Please design the piece that holds the bag press between the two rails of a gripper. Take the press axis as the datum, x across the rails and y along them.

The rails have flat undersides 30 mm wide, centred at x = ±117.5, with slots for M8 T-nuts. The press cylinder hangs below with four M8 threads on a 46.5 mm square. Four guide bushes with a 19.9 mm body stand upright at x = ±55, y = ±52; each is held by a collar below and a circlip above, with 12.3 mm between them. A valve block, 90 mm in x by 70 in y, sits flat on top over the cylinder and takes two M5 screws at x = ±38. The jaws' guides begin at y = ±115.

If the press plate snags while lifting, the cylinder pulls down with 980 N. The gripper rides on a robot arm, so weight counts. Dusty air, some hosing. 400 a year.

All the neighbours meet one plane, so a flat plate does the job: 265 × 150 × 12 mm in 6061-T6. At 265 mm it ends flush with the rails' outer sides, and at 150 mm it stays 40 mm clear of the jaws' guides.

The snagged press bends it most at the cylinder's screws: 490 N × 94 mm = 46 N m. With both countersinks taken out, 114 mm of width is left, a section modulus of about 2,740 mm³, so the stress is 17 MPa. Strength is no issue; the thickness is there for stiffness and to fill the 12.3 mm between each bush's collar and circlip, with 0.3 mm to spare. These hold the bush, as its body has 0.1 mm of play in the hole.

The cylinder's screws are countersunk because the valve block covers them and must lie flat. Four 9 mm holes at y = ±50 take the rail screws from below.

The outline is laser-cut. The bush holes are then reamed to 20 mm on the mill in the same clamping as the cylinder's holes, since four guides and a piston rod must run parallel. The plate is tumbled.

The model, in FreeCAD:

```python
"""Bridge."""

import FreeCAD as App
import Part
from FreeCAD import Vector

BOTH = (1, -1)
CLEAR = {3: 3.4, 4: 4.5, 5: 5.5, 6: 6.6, 8: 9, 10: 11, 12: 13.5, 16: 17.5, 20: 22}  # ISO 273, medium
CONE_HEAD = 2.24  # ISO 10642, in diameters


def corners(x, y, centre=(0, 0)):
    return [(centre[0] + a * x, centre[1] + b * y) for a in BOTH for b in BOTH]


GRIP_PLATE = 12
RAIL_X = 117.5
BRIDGE = (265, 150)
PRESS_SCREWS = corners(23.25, 23.25)
PRESS_RODS = corners(55, 52)
VALVE_SCREWS = [(-38, 0), (38, 0)]
BRIDGE_HOLES = {
    "rails": (corners(RAIL_X, 50), CLEAR[8]),
    "cylinder": (PRESS_SCREWS, CLEAR[8]),
    "bushes": (PRESS_RODS, 20),
    "valve": (VALVE_SCREWS, 5)}

plate = Part.makeBox(BRIDGE[0], BRIDGE[1], GRIP_PLATE, Vector(-BRIDGE[0] / 2, -BRIDGE[1] / 2, 0))
plate = plate.makeFillet(3, [e for e in plate.Edges if abs(e.Length - GRIP_PLATE) < 1e-6])

drills = [Part.makeCylinder(d / 2, GRIP_PLATE + 2, Vector(x, y, -1))
          for at, d in BRIDGE_HOLES.values() for x, y in at]

# countersink, 90 degrees
r = CLEAR[8] / 2
cone = CONE_HEAD * 8
sink = cone / 2 - r
cones = [Part.makeCone(r, cone / 2, sink, Vector(x, y, GRIP_PLATE - sink)) for x, y in PRESS_SCREWS]

result = plate.cut(drills).cut(cones)
Part.show(result)
```
